A robot's wrist housing, 90 mm wide, swings ±140° between the two arms of this part, which also holds both wrist motors (60 mm square, 120 mm long) and their belts, sealed to IP67. From the bend axis and the middle plane: a reducer on the left and a bearing cap on the right each have a 72 mm pilot and a 93 mm flange that seats 60 mm out, with eight M4 on an 82 mm circle; the motors lie crosswise, 300 mm behind the axis (belt on the left) and 200 mm behind (belt on the right), on plates with M4 screws 52 by 77 mm apart. It bolts to a roll flange 569 mm behind the axis: 80 mm pilot, eight M6 on a 122 mm circle, a 4 mm dowel at 61 mm radius, and about 300 N m of bending; 400 a year. The motors' leads and an earth wire come in through the roll flange; the wire's ring takes an M4 screw on the right, 390 mm behind the axis. To zero the bend axis, a gauge's two 4 mm pins enter the housing and the top of the left arm, 53 mm from the middle plane.

A hollow, closed shape with two arms, at 400 a year, suits a sand casting with cores. A356 keeps the weight at the arm's end low; heat treated to T6, it also stands the pressure under the M6 washers.

The motors lie side by side in one cored room, and go in through windows in its sides. Outside each window a belt room 12 mm deep is milled into a face 72 mm from the middle. A flat rim with ten M4 threads surrounds it for a gasketed cover.

The arms stand 94 mm apart, 2 mm clear of the housing on each side, and are 13 mm thick round their 72 mm bores. The gap's rear wall slopes back above and below its middle, so the wrist can fold back to 140°.

The neck is 80 mm square with 8 mm walls, 5 mm at the shallow hollow along each side; 300 N m gives about 8 MPa there. The dowel stands in a slot, because the pilot already centres the joint.

The model, in FreeCAD:

```python
"""Wrist fork."""

import math
import FreeCAD as App
import Part
from FreeCAD import Vector

FOREARM_LENGTH = 1800
DRAFT = 1.5  # of sand castings
PLAY = 0.04
LEAD_IN = 0.5
PITCH = {4: 0.7}
CLEAR = {6: 6.6}
WASHER = {6: (6.4, 12, 1.6)}  # ISO 7089
SLOT_LENGTH = {4: 4.6}
HOME_KEY = 4
TUBE_END = 1189
COLLAR_R, COLLAR_T, COLLAR_GAP, ROLL_FLANGE_T = 71, 32, 2, 8
FORK_START = TUBE_END + COLLAR_T + COLLAR_GAP + ROLL_FLANGE_T - FOREARM_LENGTH
FORK_FLANGE_T, NECK = 9, 80
FLUTE_X, FLUTE_W, FLUTE_DEPTH = (-542, -430), 32, 3  # the hollow along each side of the neck
FORK_REAR, FORK_R, FORK_HALF, FORK_FLOOR, FORK_GAP = -362, 53, 72, 60, 47
B_MOTOR_X = -300
T_MOTOR_X = -200


def plane(origin, x_dir, z_dir):
    return App.Placement(origin, App.Rotation(x_dir, z_dir.cross(x_dir), z_dir, "ZXY"))


def side(y, way=-1):
    """The plane at y that faces -y (sketch x, z) or +y (sketch x, -z)."""
    return plane(Vector(0, y, 0), Vector(1, 0, 0), Vector(0, way, 0))


def level(z, way=1):
    """The plane at z that faces up (sketch x, y) or down (sketch x, -y)."""
    return plane(Vector(0, 0, z), Vector(1, 0, 0), Vector(0, 0, way))


def across(x, way=1):
    """The plane at x that faces forward (sketch y, z) or back (sketch -y, z)."""
    return plane(Vector(x, 0, 0), Vector(0, way, 0), Vector(way, 0, 0))


def polar(r, angle, centre=(0, 0)):
    return centre[0] + r * math.cos(math.radians(angle)), centre[1] + r * math.sin(math.radians(angle))


def circle_of(d, count, first=0, centre=(0, 0)):
    return [polar(d / 2, first + 360 * k / count, centre) for k in range(count)]


def oblong(u0, u1, v0, v1, r):
    return [(u0, v0, r), (u1, v0, r), (u1, v1, r), (u0, v1, r)]


def outline(corners):
    """The wire round corners (u, v) or (u, v, radius)."""
    points, arcs = [Vector(c[0], c[1], 0) for c in corners], []
    for k, (p, corner) in enumerate(zip(points, corners)):
        r = corner[2] if len(corner) > 2 else 0
        if not r:
            arcs.append((p, None, p))
            continue
        back = (points[k - 1] - p).normalize()
        on = (points[(k + 1) % len(points)] - p).normalize()
        half = back.getAngle(on) / 2
        arcs.append((p + back * (r / math.tan(half)),
                     p + (back + on).normalize() * (r / math.sin(half) - r),
                     p + on * (r / math.tan(half))))

    # two quarters that meet make one half circle
    if (arcs[-1][2] - arcs[0][0]).Length < 1e-5:
        arcs = arcs[1:] + arcs[:1]
    joined = []
    for a, middle, b in arcs:
        if joined and (joined[-1][2] - a).Length < 1e-5:
            joined[-1] = (joined[-1][0], a, b)
        else:
            joined.append((a, middle, b))

    edges = []
    for (a, middle, b), following in zip(joined, joined[1:] + joined[:1]):
        if middle is not None:
            edges.append(Part.Arc(a, middle, b).toShape())
        if (following[0] - b).Length > 1e-5:
            edges.append(Part.LineSegment(b, following[0]).toShape())
    return Part.Wire(edges)


def prism(plane, corners, height):
    return Part.Face(outline(corners)).extrude(Vector(0, 0, height)).transformed(plane.toMatrix())


def disc(plane, d, height):
    return Part.makeCylinder(d / 2, height).transformed(plane.toMatrix())


def turned(corners, plane, angle=360):
    """The section (r, z) or (r, z, radius) revolved about the plane's normal."""
    section = outline(corners)
    section.rotate(Vector(0, 0, 0), Vector(1, 0, 0), 90)
    solid = Part.Face(section).revolve(Vector(0, 0, 0), Vector(0, 0, 1), angle)
    return solid.transformed(plane.toMatrix())


def drafted(plane, sides, up, edge=0, draft=DRAFT):
    """A cast block that narrows from the plane, with its end edges rounded."""
    u0, u1, v0, v1, r = sides
    inset = up * math.tan(math.radians(draft))
    end = outline(oblong(u0 + inset, u1 - inset, v0 + inset, v1 - inset, r - inset))
    end.translate(Vector(0, 0, up))
    block = Part.makeLoft([outline(oblong(*sides)), end], True, True)
    if edge:
        block = block.makeFillet(edge, [e for e in block.Edges if e.CenterOfMass.z > up - 0.01])
    return block.transformed(plane.toMatrix())


def gabled(u0, u1, reach=400):
    """A slab from u0 to u1 whose faces fall away to both sides of the parting at y = 0."""
    fall = reach * math.tan(math.radians(1.1))
    return prism(level(-reach), [(u0, 0), (u0 + fall, -reach), (u1 - fall, -reach), (u1, 0), (u1 - fall, reach), (u0 + fall, reach)], 2 * reach)


def merged(shape):
    """The shape with its split faces joined, where that leaves it sound."""
    joined = shape.removeSplitter()
    return joined if joined.isValid() else shape


def blend(part, body, radius, x0, x1):
    """Adds the body to the half part, and rounds the seam round the neck, between x0 and x1."""
    part = part.fuse(body).removeSplitter().Solids[0]
    seam = []
    for e in part.Edges:
        c = e.CenterOfMass
        if x0 < c.x < x1 and 1 < c.y < NECK / 2 + 2 and abs(c.z) < NECK / 2 + 2:
            seam.append(e)
    return part.makeFillet(radius, seam)


def pocket(plane, corners, depth):
    return prism(plane, corners, -depth)


def bore(plane, d, depth, seat=True):
    """A round seat. A seat has a lead-in and is finished to H7."""
    r, c = d / 2, LEAD_IN
    mouth = [(r, -c), (r + c, 0)] if seat else [(r, 0)]
    return turned([(0, -depth), (r, -depth), *mouth, (0, 0)], plane)


def holes(plane, points, d, depth, floor):
    """Round holes; floor: the section below the full diameter."""
    section = [*floor, (d / 2, -depth), (d / 2, 0), (0, 0)]
    return [turned(section, plane * App.Placement(Vector(u, v, 0), App.Rotation())) for u, v in points]


def tapped(plane, points, m, depth, through=False):
    if through:
        return holes(plane, points, m, depth, [(0, -depth)])
    core, deep = round(m - PITCH[m] + 0.001, 1), depth + 2 * PITCH[m]
    return holes(plane, points, m, depth, [(0, -deep - 0.182 * core), (core / 2, -deep), (core / 2, -depth)])


def reamed(plane, points, d, depth):
    return holes(plane, points, d, depth, [(0, -depth - 0.182 * (d - 0.2))])


def cleared(plane, points, m, depth):
    return holes(plane, points, CLEAR[m], depth, [(0, -depth)])


def dowel_slot(plane, at, d, depth, centre=(0, 0)):
    """It points at the pilot, or first dowel, that centres the piece: the dowel in it only clocks"""
    outward, half, wide = math.degrees(math.atan2(at[1] - centre[1], at[0] - centre[0])), SLOT_LENGTH[d] / 2, (d + PLAY) / 2
    return pocket(plane, [(*polar(v, outward + 90, polar(u, outward, at)), r) for u, v, r in oblong(-half, half, -wide, wide, wide)], depth)


def stadium(r):
    return oblong(FORK_REAR - r, r, -r, r, r)


def fork_skin():
    """The half at y > 0 and its mirror image, joined at the parting."""
    back = FORK_START + FORK_FLANGE_T
    half = NECK / 2
    r = FORK_R + 2
    fork = drafted(side(0, 1), (FORK_REAR - r, r, -r, r, r), FORK_HALF + 2)
    neck = [(0, -half - 1), (half, -half, 16), (half, half, 16), (0, half + 1)]
    fork = blend(fork, prism(across(back - 4), neck, FORK_REAR - back), 10, FORK_REAR - r - 1, FORK_REAR - 33)
    from_below = across(0) * App.Placement(Vector(0, 0, 0), App.Rotation(Vector(0, 0, 1), -90))
    collar = turned([(0, FORK_START - 8), (COLLAR_R, FORK_START - 8), (COLLAR_R, back + 0.5, 3), (0, back + 9)], from_below, 180)
    fork = blend(fork, collar, 4, back + 2, back + 6)
    fork = merged(fork.fuse(fork.mirror(Vector(0, 0, 0), Vector(0, 1, 0))))
    fork = fork.common(gabled(FORK_START - 3.5, 100))
    flutes = [drafted(side(way * (half + 1), -way), (*FLUTE_X, -FLUTE_W / 2, FLUTE_W / 2, 14), FLUTE_DEPTH + 1, edge=4, draft=50) for way in (1, -1)]
    return fork.cut(flutes)


FORK_DOWEL = [(0, 61)]
FORK_BOLTS = circle_of(122, 8, 22.5)
COVER_SCREWS = [(FORK_REAR - 2 + 84 * k, z) for k in range(5) for z in (-48, 48)]
CHEEK_SCREWS = circle_of(82, 8, 22.5)
MOTOR_PLATE_SCREWS = [(x, z) for x in (-26, 26) for z in (-38.5, 38.5)]


def fork_side(way, motor_x):
    """One side of the fork: gasket face, belt room, the cheek's seat, and the seats of the neck's bolts."""
    face, floor = side(way * FORK_HALF, way), side(way * FORK_FLOOR, way)
    deep, back = FORK_HALF - FORK_FLOOR, FORK_START + FORK_FLANGE_T
    facings = [prism(face, stadium(FORK_R + 4), 2)]
    pockets = [
        pocket(face, stadium(43.5), deep),
        bore(face, 94, deep, seat=False),
        bore(floor, 72, FORK_FLOOR - FORK_GAP + 1),
        *(pocket(side(way * COLLAR_R, way), oblong(back, back + 16, z - 11, z + 11, 6.5), COLLAR_R - y + WASHER[6][1] / 2 + 0.5) for y, z in FORK_BOLTS if y > 0)]
    drilled = [
        *tapped(face, COVER_SCREWS, 4, 10),
        *tapped(floor, CHEEK_SCREWS, 4, 10),
        *tapped(floor, [(motor_x + x, z) for x, z in MOTOR_PLATE_SCREWS], 4, 10, True)]
    return facings, pockets, drilled


FORK_EARTH = [(FORK_REAR - 28, 0)]


def fork_cuts():
    """The facings, the pockets and bores, and the holes."""
    facings, pockets, drilled = [], [], []
    for way, motor_x in ((1, B_MOTOR_X), (-1, T_MOTOR_X)):
        f, p, d = fork_side(way, motor_x)
        facings += f
        pockets += p
        drilled += d
    end = across(FORK_START, -1)
    facings.append(disc(end, 2 * COLLAR_R + 4, 7))
    pockets += [bore(end, 80, 4), dowel_slot(end, FORK_DOWEL[0], 4, 5.5)]
    drilled += tapped(side(-FORK_FLOOR), FORK_EARTH, 4, 10, True)
    drilled += cleared(end, FORK_BOLTS, 6, FORK_FLANGE_T + 3)
    drilled += reamed(level(FORK_R + 2), [(0, FORK_GAP + 6)], HOME_KEY, 8)
    return facings, pockets, drilled


def fork_cores():
    """The motors' room with the neck and the windows, and the gap between the cheeks."""
    room = [
        prism(side(50), [(FORK_REAR - 46, -46, 46), (-170, -46, 6), (-124, -12, 8), (-124, 12, 8), (-170, 46, 6), (FORK_REAR - 46, 46, 46)], 100),
        prism(across(FORK_START + 24), oblong(-32, 32, -32, 32, 10), FORK_REAR - FORK_START - 24),
        disc(across(FORK_START - 50), 60, 80),
        prism(side(110), oblong(FORK_REAR - 14, -162, -33, 33, 8), 220),
        *(prism(side(way * (FORK_FLOOR + 2), way), stadium(41), 48) for way in (1, -1))]
    gap = [
        prism(side(FORK_GAP), [(100, -70), (100, 70), (-186, 70), (-114, 16, 14), (-114, -16, 14), (-186, -70)], 2 * FORK_GAP),
        disc(side(FORK_FLOOR + 2), 66, 2 * FORK_FLOOR + 4)]
    return room, gap


piece = fork_skin()
for solids in (*fork_cores(), *fork_cuts()):
    piece = piece.cut(solids)

result = merged(piece)
Part.show(result)
```
